The white front of a round outdoor camera closes the housing against water jets, carries heat to the air and can be reopened; 200,000 a year. Measured back from its flat face: a 46 × 1.5 mm window lies in the face, on waterproof tape that peels off warm, round a 21.4 mm bezel, whose 24 mm flange is glued in from inside at 3.3 mm. Behind are lamps at radius 16.7 mm (50, 130, 230, 310°), a light sensor 16.7 mm below the axis and a status light 14.5 mm above it. The lamp board's front is at 4.7 mm, clamped on M2-threaded pillars at x ±17, y ±6.5. A heat sink's skirt, radius 26.6 mm at 9.3 mm and 27.4 mm at 21.3 mm, needs a 0.4 mm gel gap and ends at y 16.5. The rear housing's 60 mm bore runs from 20.2 to 23.5 mm, where a step narrows it to 57.8 mm. Room is 70 mm across; loads are 50 N pull and 100 N sideways.

It must be opened again, so screws and an O-ring close the seam, not glue. UV-stabilised polycarbonate, moulded with a straight pull, takes sun and knocks.

Four M2 screws sit in counterbores under the window, out of sight, with 1.2 mm of plastic beneath their heads. To reach them, the window is warmed and peeled off; fresh tape must seal it again, since it also keeps water out of the screw holes and lamp openings. They pull the cover onto the lamp board and its pillars. The rim stays 0.4 mm short of the rear housing, so the pillars alone set the height.

A 59.9 mm spigot centres the cover in the 60 mm bore. Behind it a 57.6 mm seat leaves 1.2 mm for a 1.5 mm O-ring, a 20% squeeze.

The inside is a 4° cone that follows the heat sink's skirt at 0.4 mm. The wall therefore grows from about 2 mm to 3.3 mm at the seam, where sink marks may show. Two ribs meet the skirt's ends, so the cover goes on one way. Openings of 8.8 mm serve lamps and light sensor; the status light has 3 mm.

The part in FreeCAD (millimetres):

```python
"""Front cover. It lies face down: the flat face is at z = 3.8, z runs to the back, and +y is the top of the camera. The shell is the rear housing."""

import FreeCAD as App
import Part
from FreeCAD import Vector
from math import cos, radians, sin, sqrt, tan

HEAD_R = 31
RIB = 1.2
CORNER = 1.5
DRAFT = 1
PLAY = 0.1
LIP_R, LIP_H, SEAM_GAP, GLAND = 30, 3.3, 0.4, 1.2  # lap of shell and front cover, with the gland of an O-ring 57 x 1.5
GROOVE_W = 2
FRONT_H, FACE_Z, BOWL_R, COVER_WALL, FLOOR_T = 24, 3.8, 39, 2.1, 1.5
BORE_R, BORE_TAPER = 27.7, 4  # the cover's inside at the seam
WINDOW_R, WINDOW_T, WINDOW_SUNK = 23, 1.5, 0.3
COVER_SCREW_D = 2
HEAD_ROOM = 1.7
BEZEL_R = 10.7
BOARD_T = 1
LAMP_R, LAMP_ANGLES, WELL_R, DAYLIGHT_AT, STATUS_AT = 16.7, (50, 130, 230, 310), 4.4, (0, -16.7), (0, 14.5)
SINK_W = 33
PILLAR_PITCH = (34, 13)
SHOULDER_Z = FRONT_H - SEAM_GAP
WINDOW_SEAT = FACE_Z + WINDOW_SUNK + WINDOW_T
FLOOR_Z = WINDOW_SEAT + FLOOR_T
LAMP_Z = WINDOW_SEAT + HEAD_ROOM + RIB + BOARD_T


def polar(r, angle):
    return r * cos(radians(angle)), r * sin(radians(angle))


BOWL_AT = (HEAD_R - polar(BOWL_R, -2 * DRAFT)[0], SHOULDER_Z - polar(BOWL_R, -2 * DRAFT)[1])


def circles(body, z):
    """The full circles at a height, smallest first."""
    level = [edge for edge in body.Edges if edge.isClosed() and abs(edge.CenterOfMass.z - z) < 0.001]
    return sorted(level, key=lambda edge: edge.Length)


def bowl_point(inset, z):
    """The point of the bowl's profile at a height, inset under its skin."""
    return Vector(BOWL_AT[0] + sqrt((BOWL_R - inset) ** 2 - (z - BOWL_AT[1]) ** 2), 0, z)


def bore_radius(z):
    """The radius of the cone inside the front cover at a height."""
    return BORE_R + (z - SHOULDER_Z) * tan(radians(BORE_TAPER))


def turned(arc, points):
    """The solid of revolution about z whose profile is an arc closed by a line through points."""
    line = Part.makePolygon(points)
    profile = Part.Face(Part.Wire([arc.toShape(), *line.Edges]))
    return profile.revolve(Vector(0, 0, 0), Vector(0, 0, 1), 360)


top = FRONT_H + LIP_H
start, end = bowl_point(COVER_WALL, FLOOR_Z), bowl_point(COVER_WALL, top)
hollow = turned(
    Part.Arc(start, bowl_point(COVER_WALL, (FLOOR_Z + top) / 2), end),
    [end, Vector(0, 0, top), Vector(0, 0, FLOOR_Z), start],
)
hollow = hollow.common(Part.makeCone(bore_radius(0), bore_radius(top), top))
hollow = hollow.makeFillet(CORNER, circles(hollow, FLOOR_Z))
key_draft = 2 * SHOULDER_Z * tan(radians(0.6))
keys = []  # two keys meet the ends of the heat sink's skirt, so the cover goes on one way
for x in (-22, 22):
    foot_x, foot_y = (5 + key_draft) / 2, (RIB + key_draft) / 2
    key = Part.makeWedge(-foot_x, 0, -foot_y, -RIB / 2, -5 / 2, foot_x, SHOULDER_Z, foot_y, RIB / 2, 5 / 2)
    key.Placement = App.Placement(Vector(x, SINK_W / 2 + RIB / 2 + 2 * PLAY, 0), App.Rotation(Vector(1, 0, 0), 90))
    keys.append(key)
hollow = hollow.cut(keys)

start, end = bowl_point(0, FACE_Z), Vector(HEAD_R, 0, SHOULDER_Z)
cover = turned(
    Part.Arc(start, bowl_point(0, (FACE_Z + SHOULDER_Z) / 2), end),
    [
        end,
        # register, and the seat of the O-ring
        Vector(LIP_R - PLAY / 2, 0, SHOULDER_Z),
        Vector(LIP_R - 1.5 * PLAY, 0, top - GROOVE_W),
        Vector(LIP_R - GLAND, 0, top - GROOVE_W),
        Vector(LIP_R - GLAND, 0, top),
        Vector(0, 0, top),
        Vector(0, 0, FACE_Z),
        start,
    ],
)
cover = cover.makeFillet(1, circles(cover, FACE_Z))
cover = cover.makeFillet(0.25, [circles(cover, z)[0] for z in (SHOULDER_Z, top - GROOVE_W)])
cover = cover.makeChamfer(0.3, circles(cover, top))  # it clears the shell, so the cover seats on the pillars alone
cover = cover.cut(hollow)

pillars_at = [(x * PILLAR_PITCH[0] / 2, y * PILLAR_PITCH[1] / 2) for x in (-1, 1) for y in (-1, 1)]
pillars = [
    Part.makeCylinder(COVER_SCREW_D + 0.3 + RIB, LAMP_Z - BOARD_T - FLOOR_Z, Vector(x, y, FLOOR_Z))
    for x, y in pillars_at
]
cover = cover.fuse(pillars).removeSplitter()
cover = cover.makeFillet(0.5, circles(cover, FLOOR_Z)[:4])
cover = cover.cut(Part.makeCylinder(WINDOW_R + PLAY, WINDOW_SEAT))
cover = cover.makeFillet(0.2, circles(cover, WINDOW_SEAT))

holes = [Part.makeCylinder(BEZEL_R + PLAY, top)]
for x, y in [DAYLIGHT_AT, *[polar(LAMP_R, a) for a in LAMP_ANGLES]]:
    holes.append(Part.makeCylinder(WELL_R, top, Vector(x, y, 0)))
holes.append(Part.makeCylinder(3 / 2, top, Vector(*STATUS_AT, 0)))
for x, y in pillars_at:
    holes.append(Part.makeCylinder((COVER_SCREW_D + 0.6) / 2, top, Vector(x, y, 0)))
    holes.append(Part.makeCylinder(COVER_SCREW_D + 0.3, WINDOW_SEAT + HEAD_ROOM, Vector(x, y, 0)))
cover = cover.cut(holes)

result = cover
Part.show(result)
```
